One bracket joins two landing struts to the underside of a drone's deck. Taking that underside as z = 0 and the drone's centre as origin, M4 threads lie above the 4 mm deck at (±18, 95) and (±18, 117); the strut axes start at x = ±44, y = 102 and lean outward by 23°. Each strut ends in a 25 mm collar, 16 mm down its axis, with a 16 mm pilot 3 mm high and an M6 thread in its end. Another part occupies the deck up to y = 86. The skid lies at y = 238, and a hard landing on it alone pushes up with 560 N. The drone flies outdoors in dry weather, and four brackets a year are needed.

A landing on one skid tries to lever the bracket off the deck. About its outer edge at y = 126 the moment is 560 × 112 = 63 N m, and the two inner screws take about 930 N each. An M4 bears that, but a printed plastic flange would creep under its preload, so I mill the bracket from 6061 and anodise it.

It is 120 mm long and runs from y = 88 to 126, 2 mm clear of its neighbour. The underside is cut at 23°, so each collar sits square on its face. A 3.5 mm deep recess takes the pilot and the side load, leaving the M6 screw to clamp. That screw goes in from the deck side, through an 11 mm counterbore that leaves 4 mm of metal under its head.

Between the struts, a 56 mm bay leaves a 6 mm web. It saves weight and gives a key straight access to the four M4 heads.

The model, in CadQuery:

```python
"""Leg bracket."""

import math
import cadquery as cq

CLEAR = {3: 3.4, 4: 4.5, 5: 5.5, 6: 6.6}
LEAD_IN = 0.5
LEG_BOLTS = [(x, y) for x in (-18, 18) for y in (95, 117)]
LEG_TILT, LEG_X, LEG_Y = 23, 44, 102
BRACKET_L, BRACKET_IN, BRACKET_OUT, BRACKET_SEAT, BRACKET_WEB, BRACKET_BAY = 120, 88, 126, 16, 6, 56
PLUG_PILOT_D = 16
PLUG_PILOT = 3
PLUG_SEAT = 8.5
PLUG_HEAD_ROOM = 11


def polar(r, angle):
    return r * math.cos(math.radians(angle)), r * math.sin(math.radians(angle))


LEG_DOWN = (0, *polar(1, LEG_TILT - 90))


def on_leg(x, down):
    """A point so far down a strut's axis, from the underside of the lower deck."""
    return x, LEG_Y + LEG_DOWN[1] * down, LEG_DOWN[2] * down


_, y, z = on_leg(0, BRACKET_SEAT)
seat = lambda at: z + (at - y) * math.tan(math.radians(LEG_TILT))

bay = cq.Workplane("XY", origin=(0, BRACKET_IN, -40)).box(
    BRACKET_BAY, BRACKET_OUT - BRACKET_IN, 40 - BRACKET_WEB, centered=(True, False, False)
)

# The plug's stepped bore, upwards from the seat: lead-in, pilot, screw, head room
head = BRACKET_SEAT - PLUG_SEAT
bore = (
    cq.Workplane("XZ")
    .polyline([
        (0, 0),
        (PLUG_PILOT_D / 2 + LEAD_IN, 0),
        (PLUG_PILOT_D / 2, LEAD_IN),
        (PLUG_PILOT_D / 2, PLUG_PILOT + 0.5),
        (CLEAR[6] / 2, PLUG_PILOT + 0.5),
        (CLEAR[6] / 2, head),
        (PLUG_HEAD_ROOM / 2, head),
        (PLUG_HEAD_ROOM / 2, head + 30),
        (0, head + 30),
    ])
    .close()
    .revolve(360, (0, 0), (0, 1))
    .rotate((0, 0, 0), (1, 0, 0), LEG_TILT)
)

result = (
    cq.Workplane("YZ")
    .polyline([
        (BRACKET_IN, 0),
        (BRACKET_IN, seat(BRACKET_IN)),
        (BRACKET_OUT, seat(BRACKET_OUT)),
        (BRACKET_OUT, 0),
    ])
    .close()
    .extrude(BRACKET_L / 2, both=True)
    .cut(bay)
    .copyWorkplane(cq.Workplane("XY"))
    .pushPoints(LEG_BOLTS)
    .hole(CLEAR[4])
)
for x in (-LEG_X, LEG_X):
    result = result.cut(bore.translate(on_leg(x, BRACKET_SEAT)))
```
